- Rear section of the dry hull of a robot carp, five a year. Datum: the hatch's sealing plane; distances run forward.
- Outside it follows the fish's body, under a 2.8 mm rubber skin. Over the skin the body is 155 × 203 mm at the rear and 166 × 210 mm at 78 mm.
- At 104 mm it joins the next hull section permanently and watertight.
- An aluminium hatch ring, whose lap reaches from 2 to 14 mm, is potted into its rear end. All along, the lap's outer side lies 6.3 mm inside the outline that the body has over the skin at the datum.
- The skin has an inner bead 4 mm wide and 2 mm high, centred at 44 mm, which must be held.
- Buoyancy discs, 48 mm across, seven of 2 mm, are stacked under the belly at 74 mm on one M4 screw, reached from outside.
- A bundle of four thin leads runs up the right flank to the hatch.
- Outside pressure 15 kPa; no leaks.

At five a year a printed shell beats any mould for a shape with this many pockets. I print it solid in ASA and seal it with epoxy, because layers alone may weep.

The wall is 4.9 mm. In front a tapered spigot, almost 12 mm long, enters the next section with 0.2 mm for gap-filling epoxy. At the rear the wall thickens inward, and a pocket takes the hatch ring's lap with 0.2 mm of epoxy round it and a 1 mm sump ahead; 3.2 mm of plastic remains outside the ring. The ring, not the print, gives the seal its face.

The bead's groove would leave only 2.9 mm of wall, so a rib inside keeps 4.9 mm behind it. A shallow bed beside the groove takes the skin's adhesive.

The disc well is 49 mm wide and blind. Its floor is 12.5 mm thick, so the 7.5 mm hole for the screw's insert leaves 5 mm of plastic. Two lugs with 7.5 mm bores guide the leads.

CAD program (CadQuery, mm):

```python
"""Rear shell. x runs aft from the fold behind the fish's lips, y to its right and z up.

The brief's datum, the hatch's sealing plane, is at x = 356; a distance forward of it is 356 - x."""

import math
import cadquery as cq

LENGTH = 800
BODY = [
    (7, 25, -60, -10, -35, 2.3, 2.3),
    (12, 32, -65, -1, -32, 2.4, 2.4),
    (20, 39, -68, 9, -29, 2.5, 2.4),
    (34, 48, -70, 25, -24, 2.6, 2.4),
    (60, 59, -75, 46, -18, 2.6, 2.4),
    (100, 70, -83, 68, -15, 2.4, 2.4),
    (160, 79, -92, 89, -14, 2.1, 2.4),
    (220, 82, -98, 103, -12, 2.0, 2.4),
    (278, 83, -100, 110, -7, 2.0, 2.4),
    (360, 77, -94, 108, 0, 2.1, 2.3),
    (440, 64, -78, 97, 6, 2.1, 2.3),
    (510, 49, -60, 82, 10, 2.2, 2.3),
    (570, 36, -48, 68, 10, 2.3, 2.3),
    (630, 21, -38, 58, 10, 2.3, 2.3),
    (660, 10, -37, 57, 10, 2.3, 2.3),
    (686, 3, -39, 59, 10, 2.3, 2.3),
]
SKIN, BOND = 2.8, 0.1  # silicone wall and its glue line
BEAD_HIGH, BEAD_WIDE, BEAD_GRIP = 2, 4, 0.2  # inside the skins; each wall of its groove squeezes a bead by BEAD_GRIP
HULL_BEAD_X = 312
BED_WIDE, BED_DEEP = 16, 0.5  # beds of silicone adhesive on primer, beside the beads on hull and stock; a full bend shears them with 0.03 MPa
HULL_FRONT_X, HOLD_FRONT_X, HULL_END_X, HULL_WALL = 16, 50, 356, 5
SHELL_SEAMS_X, LAP_LONG, LAP_LAND = (150, 252), 12, 1.5
EPOXY_GAP = 0.2  # laps and hatch ring are abraded and bedded in thickened, gap-filling epoxy, with a fillet inside
RING_COLLAR, RING_SUMP, FLANGE_LONG = 2, 1, 20  # the hatch seal bears on a faced aluminium ring; spare epoxy gathers in the sump ahead of it
RING_THICK, SHELL_END_X = RING_COLLAR + LAP_LONG, HULL_END_X - RING_COLLAR
RING_LINE = 6.3
FLANGE_LINE = 9
LUGS, LUG_UNDER, LUG_D, LUG_BORE, LUG_LONG = [(280, 0.57), (324, 0.26)], 12, 13, 7.5, 6  # x and share; they lead the belly's leads up to the hatch
WELL_X = 282
WELL_Z = -80.5
WELL_D = 49
WELL_TOP = -68
WELL_BOSS = 59
LEAK_X = WELL_X - WELL_BOSS / 2
SIDES = (-1, 1)
AFT = cq.Vector(1, 0, 0)
RIGHT = cq.Vector(0, 1, 0)
LEFT = cq.Vector(0, -1, 0)
STATIONS = [r[0] for r in BODY]
RATES = [[(v - u) / (b[0] - a[0]) for u, v in zip(a, b)] for a, b in zip(BODY, BODY[1:])]
SLOPES = [RATES[0], *([2 * p * q / (p + q) if p * q > 0 else 0 for p, q in zip(a, b)] for a, b in zip(RATES, RATES[1:])), RATES[-1]]


def interval(values, value):
    """The index of the interval between rising values that holds value."""
    return min(max(sum(v <= value for v in values) - 1, 0), len(values) - 2)


def row(x):
    """The body's sizes at x, on smooth curves through its rows."""
    k = interval(STATIONS, x)
    step = STATIONS[k + 1] - STATIONS[k]
    t = (x - STATIONS[k]) / step
    return [(1 + 2 * t) * (1 - t) ** 2 * a + t * (1 - t) ** 2 * step * p + t * t * (3 - 2 * t) * b + t * t * (t - 1) * step * q
            for a, b, p, q in zip(BODY[k], BODY[k + 1], SLOPES[k], SLOPES[k + 1])][1:]


def flank(x, under=0):
    """Points (y, z) down the right flank at x, so far under the surface, and the length run up to each."""
    sizes = row(x)
    leans = [math.hypot(1, (b - a) / 4) for a, b in zip(row(x - 2), row(x + 2))]
    half, belly, back = (size - way * under * lean for size, lean, way in zip(sizes, leans, (1, -1, 1)))
    widest, above, below = sizes[3:]
    points = []
    for k in range(241):
        s, c = math.sin(k * math.pi / 240), math.cos(k * math.pi / 240)
        n, high = (above, back - widest) if c > 0 else (below, widest - belly)
        r = (abs(s) ** n + abs(c) ** n) ** (-1 / n)
        points.append((half * r * s, widest + high * r * c))
    run = [0]
    for a, b in zip(points, points[1:]):
        run.append(run[-1] + math.dist(a, b))
    return points, run


def spot(x, share, under=0):
    """The point on the right flank at x; share runs from 0 on the back to 1 on the belly."""
    points, run = flank(x, under)
    k = interval(run, share * run[-1])
    t = (share * run[-1] - run[k]) / (run[k + 1] - run[k])
    return cq.Vector(x, *(a + (b - a) * t for a, b in zip(points[k], points[k + 1])))


def section(x, under=0):
    step = flank(x, under)[1][-1] / 16
    side = cq.Edge.makeSpline([spot(x, k / 16, under) for k in range(17)], tangents=[RIGHT * step, LEFT * step],
                              parameters=[float(k) for k in range(17)], scale=False)
    return cq.Wire.assembleEdges([side, side.mirror("XZ")])


def trunk(x0, x1, under=0):
    """The body between x0 and x1, so far under the surface."""
    a, b = math.sqrt(x0), math.sqrt(x1)
    count = max(4, round((b - a) / 0.45))
    return cq.Workplane(obj=cq.Solid.makeLoft([section((a + (b - a) * k / count) ** 2, under) for k in range(count + 1)]))


def oval(x, under, long, grow=0):
    """A plate that reaches so far forward of x; its outline is the section at x in tangent arcs."""
    arcs = []
    for k in range(12):
        a, b = (spot(x, (k + t) / 12, under) for t in (0, 1))
        u, v = (spot(x, min((k + t) / 12 + 0.004, 1), under) - spot(x, max((k + t) / 12 - 0.004, 0), under) for t in (0, 1))
        u, v = RIGHT if k == 0 else u.normalized(), LEFT if k == 11 else v.normalized()
        a, b = a + AFT.cross(u) * grow, b + AFT.cross(v) * grow
        corner = a + u * ((b - a).cross(v).x / u.cross(v).x)
        sides = (b - corner).Length, (a - corner).Length, (b - a).Length
        knee = (a * sides[0] + b * sides[1] + corner * sides[2]) * (1 / sum(sides))
        arcs += [cq.Edge.makeTangentArc(a, u, knee), cq.Edge.makeTangentArc(b, v * -1, knee)]
    outline = cq.Wire.assembleEdges(arcs + [arc.mirror("XZ") for arc in arcs])
    return cq.Workplane(obj=cq.Solid.extrudeLinear(outline, [], AFT * -long))


def girdle(x, wide, floor):
    """A ring round the body at x, whose inside lies at floor under the surface."""
    outer, inner = (cq.Solid.makeLoft([section(x + way * (wide / 2 + more), under) for way in SIDES], True) for under, more in ((1, 0), (floor, 1)))
    return cq.Workplane(obj=outer).cut(cq.Workplane(obj=inner))


def bead_groove(x):
    """The groove at x for a skin's bead."""
    return girdle(x, BEAD_WIDE - 2 * BEAD_GRIP, SKIN + BEAD_HIGH + BOND)


def glue_bed(x):
    return girdle(x, BED_WIDE, SKIN + BED_DEEP)


def bead_frame():
    """A ring inside the hull that keeps the wall whole behind the groove of the body skin's bead."""
    wall = SKIN + HULL_WALL
    steps = [(-BEAD_WIDE - 5, wall - 2), (-BEAD_WIDE, wall + BEAD_HIGH), (BEAD_WIDE, wall + BEAD_HIGH), (BEAD_WIDE + 5, wall - 2)]
    outer = cq.Solid.makeLoft([section(HULL_BEAD_X + way * (BEAD_WIDE + 4), SKIN) for way in SIDES], True)
    inner = cq.Solid.makeLoft([section(HULL_BEAD_X + x, under) for x, under in steps], True)
    return cq.Workplane(obj=outer).cut(cq.Workplane(obj=inner))


def aft_of_seam(x, play=0):
    """All that lies aft of a seam in the hull, with the tapered spigot that is bonded into the shell ahead of it."""
    spigot = cq.Solid.makeLoft([section(x - LAP_LONG + play, SKIN + HULL_WALL - LAP_LAND + play), section(x, SKIN + LAP_LAND + play)], True)
    return (
        cq.Workplane("XY", origin=(x, 0, 0))
        .box(LENGTH, LENGTH, LENGTH, centered=(False, True, True))
        .union(cq.Workplane(obj=spigot))
    )


LUG_CENTRES = [spot(x, share, LUG_UNDER) for x, share in LUGS]

# the room inside the hull
well_boss = cq.Workplane("XY", origin=(LEAK_X, 0, WELL_TOP - WELL_BOSS)).box(
    HULL_BEAD_X - LEAK_X, WELL_BOSS, WELL_BOSS, centered=(False, True, False)
)
hold = (
    trunk(HOLD_FRONT_X, HULL_END_X - FLANGE_LONG, SKIN + HULL_WALL)
    .union(oval(HULL_END_X, FLANGE_LINE, FLANGE_LONG + 1))
    .cut(bead_frame())
    .cut(well_boss)
)
for centre in LUG_CENTRES:
    lug = (
        cq.Workplane("YZ", origin=(centre.x - LUG_LONG / 2, centre.y, centre.z))
        .circle(LUG_D / 2)
        .circle(LUG_BORE / 2)
        .extrude(LUG_LONG)
    )
    hold = hold.cut(lug)

# the well in the belly and the blind hole in its floor
well = cq.Workplane("XY", origin=(WELL_X, 0, WELL_Z))

shell = (
    trunk(HULL_FRONT_X, SHELL_END_X, SKIN + BOND)
    .cut(glue_bed(HULL_BEAD_X))
    .cut(bead_groove(HULL_BEAD_X))
    .cut(hold)
    .cut(oval(HULL_END_X, RING_LINE, RING_THICK + RING_SUMP, EPOXY_GAP))
    .cut(well.circle(WELL_D / 2).extrude(-WELL_BOSS))
    .cut(well.circle(5 / 2).extrude(7.5))
    .intersect(aft_of_seam(SHELL_SEAMS_X[1], EPOXY_GAP))
)

result = shell
```
